We need 500 adapters a year to mount a 0.83 kg servo motor on a robot's elbow reducer, keep it concentric, and hold the grease in. Heights count upward from the shoulder on which the reducer's fixed ring sits. The housing, 100 mm across, ends at 10.5 and has a 75 mm bore down to the ring's top at 7.5. A 1.5 mm O-ring lies in the housing's top, in a groove from 78.4 to 82.6 across, and needs a plain face on it. On the ring stand twelve M3 cap screws on a 62 circle, their heads reaching 10.5. Eight M4 screws on a 90 circle come from above and go on through the housing. The motor's face must lie at 30.5. It has a 50 mm pilot 3 high, and four M5 screws on a 70 circle. The reducer's cam, 48.3 across, sits on the motor's shaft and turns inside the ring. Motor torque is 0.64 N m, three times that at peak.

Concentricity comes first, since the cam's Oldham coupling takes up only a small offset. The adapter is turned from 6061, and the 74.99 mm spigot and the 50 mm pilot bore are cut in one chucking.

- The body is 20 mm thick, which the two faces dictate, and 99 mm across, just inside the housing's edge.
- The spigot ends at 8.0, half a millimetre above the ring, so the adapter seats on the housing and not on the reducer.
- A hollow of 69 mm, up to 12.5, clears the ring's screw heads by 2 mm above and 0.75 mm outside.
- The 50 mm bore runs right through to the hollow, and the cam passes it.
- A groove 2.1 wide and 1.15 deep in the motor's face takes a 1.5 mm O-ring round the pilot.
- The M5 threads are 10 mm deep and blind, so they open no way for the grease. The surface is anodised. A 10 µm coat adds about 0.01 to the spigot's diameter, which is all its play, and takes as much off the pilot bore, so they are cut to 74.98 and 50.01 and come to size with the coat.

The model, in CadQuery:

```python
"""J2 adapter."""

import math
import cadquery as cq

PITCH = {5: 0.8}  # ISO coarse threads
CLEAR = {4: 4.5}  # ISO 273 medium
CLOSE_PLAY = 0.01
LEAD_IN = 0.5

MOTOR_FACE, REGISTER_H, HEAD_ROOM = 30.5, 3, 5  # heights in a joint count from the circular spline's seat, toward the motor
SEAL_CORD, SEAL_GROOVE_W, SEAL_GROOVE_H, MOTOR_SEAL = 1.5, 2.1, 1.15, 54

# The strain wave set, size 20, and the housing round it
width, circle, screw = 7.5, 62, 3
case, case_circle, register = 100, 90, 75

# The AC servo motor
pilot, motor_circle, motor_screw, motor_screws = 50, 70, 5, 4

face, nose, hollow, roof = width + REGISTER_H, width + LEAD_IN, circle + 2 * screw + 1, width + HEAD_ROOM

adapter = (
    cq.Workplane("XZ")
    .polyline([
        (hollow / 2, nose),
        ((register - CLOSE_PLAY) / 2, nose),
        ((register - CLOSE_PLAY) / 2, face),
        ((case - 1) / 2, face),
        ((case - 1) / 2, MOTOR_FACE),
        (pilot / 2, MOTOR_FACE),
        (pilot / 2, roof),
        (hollow / 2, roof),
    ])
    .close()
    .revolve(360, (0, 0, 0), (0, 1, 0))
)

# Lead-ins of the pilot bore, the rim and the register
adapter = adapter.edges("%CIRCLE").edges(cq.selectors.RadiusNthSelector(0)).chamfer(LEAD_IN)
adapter = adapter.edges("%CIRCLE").edges(cq.selectors.RadiusNthSelector(-1)).chamfer(LEAD_IN)
adapter = adapter.faces("<Z").edges("%CIRCLE").edges(cq.selectors.RadiusNthSelector(-1)).chamfer(LEAD_IN)

# Seal groove and housing screws
adapter = (
    adapter.faces(">Z").workplane(origin=(0, 0, 0))
    .circle((MOTOR_SEAL + SEAL_CORD + SEAL_GROOVE_W) / 2)
    .circle((MOTOR_SEAL + SEAL_CORD - SEAL_GROOVE_W) / 2)
    .cutBlind(-SEAL_GROOVE_H)
    .polarArray(case_circle / 2, 22.5, 360, 8)
    .hole(CLEAR[4])
)

# Motor screws: tapped holes, with the drill's tip below the thread
thread_depth = 10
drill_d = motor_screw - PITCH[motor_screw]
drill_depth = thread_depth + 3 * PITCH[motor_screw]
tapped_hole = (
    cq.Workplane("XZ")
    .polyline([
        (0, 0),
        (motor_screw / 2, 0),
        (motor_screw / 2, -thread_depth),
        (drill_d / 2, -thread_depth),
        (drill_d / 2, -drill_depth),
        (0, -drill_depth - drill_d / 2 / math.tan(math.radians(70))),
    ])
    .close()
    .revolve(360, (0, 0, 0), (0, 1, 0))
    .val()
)
motor_holes = (
    cq.Workplane("XY", origin=(0, 0, MOTOR_FACE))
    .polarArray(motor_circle / 2, 45, 360, motor_screws)
    .eachpoint(lambda loc: tapped_hole.moved(loc), True)
)
for hole in motor_holes.vals():
    adapter = adapter.cut(cq.Workplane(obj=hole))

result = adapter
```
